Three coil limbs, each 40 mm wide and 45 mm deep at 80 mm pitch, need a removable yoke across their tops to join their three-phase 50 Hz flux, which peaks at 2.2 mWb in overload. Taking the middle of the yoke's lower edge as datum, M8 bolts in 9.8 mm tubes cross it at 0 and 80 mm to each side, 20 mm up, and clamp it with 6 kN each; an M6 earth screw comes in from the rear at 39 mm to the left and 27 mm up, with about 11 mm of thread to engage. Rivet ends under a terminal shelf come down to 40 mm above the datum, and the yearly need is 2,000.

The yoke carries one limb's flux sideways. At 38 mm high and 45 mm deep, with 96% steel, it sees 2.2 / 1.64 = about 1.35 T in overload, and its top stays 2 mm below the rivet ends. Beside the middle bolt hole 27.5 mm of height is left; when the middle limb's flux is zero, 0.87 x 2.2 mWb passes there, at about 1.6 T. A length of 200 mm covers the outer limbs exactly.

It is stamped from 0.5 mm M400-50A sheet to limit eddy loss, and the sheets, about 86, interlock in the die. A plain bar outline lets finished coils go on before the core is closed.

Holes of 10.5 mm leave play round the bolt tubes. The M6 thread is cut across the sheets, 15 mm deep in a 20 mm hole, while the stack is squeezed.

The model, in build123d:

```python
"""I stack."""

from build123d import *

LIMB, PITCH, YOKE, STACK = 40, 80, 38, 45
LIMB_H, BLOCK_H = 53.5, 50
GAP, YOKE_GAP = 1.5, 2  # 0.65 mH in the outer phases, 0.66 in the middle; 0.9 T at rated current
CORE_L = 2 * PITCH + LIMB
CORE_Z = 2  # clear of the mounting plate
WINDOW_Z = CORE_Z + YOKE
GAP_Z = WINDOW_Z + LIMB_H
LIMB_TOP = GAP_Z + GAP + BLOCK_H
YOKE_Z = LIMB_TOP + YOKE_GAP
BOLT_HOLE, BOLT_UP = 10.5, 20  # above each yoke's lower edge
STUD_D = 6
STUD_X = 39
SHELF_SCREW_Z = 174
TAP_DRILL, DRILL_DEPTH, TAP_DEPTH = 5, 20, 15
I_TAP = (-STUD_X, STACK / 2, SHELF_SCREW_Z - YOKE_Z)
BACK = 1
UP = (Align.CENTER, Align.CENTER, Align.MIN)


def facing(side, x, y, z):
    """A place at this distance from the core's middle plane, its z axis pointing out to the front (-1) or the back (1)."""
    return Location((x, side * y, z), (-90 * side, 0, 0))


limb_h = 0
tap = I_TAP

with BuildPart() as core:
    with BuildSketch(Plane.XZ):
        Rectangle(CORE_L, YOKE, align=UP[1:])
        with GridLocations(PITCH, 0, 3, 1):
            Rectangle(LIMB, YOKE + limb_h, align=UP[1:])
            with Locations((0, BOLT_UP)):
                Circle(BOLT_HOLE / 2, mode=Mode.SUBTRACT)
    extrude(amount=STACK / 2, both=True)
    if tap:
        with Locations(facing(BACK, *tap)):
            CounterBoreHole(TAP_DRILL / 2, STUD_D / 2, TAP_DEPTH, DRILL_DEPTH)

result = core.part
```
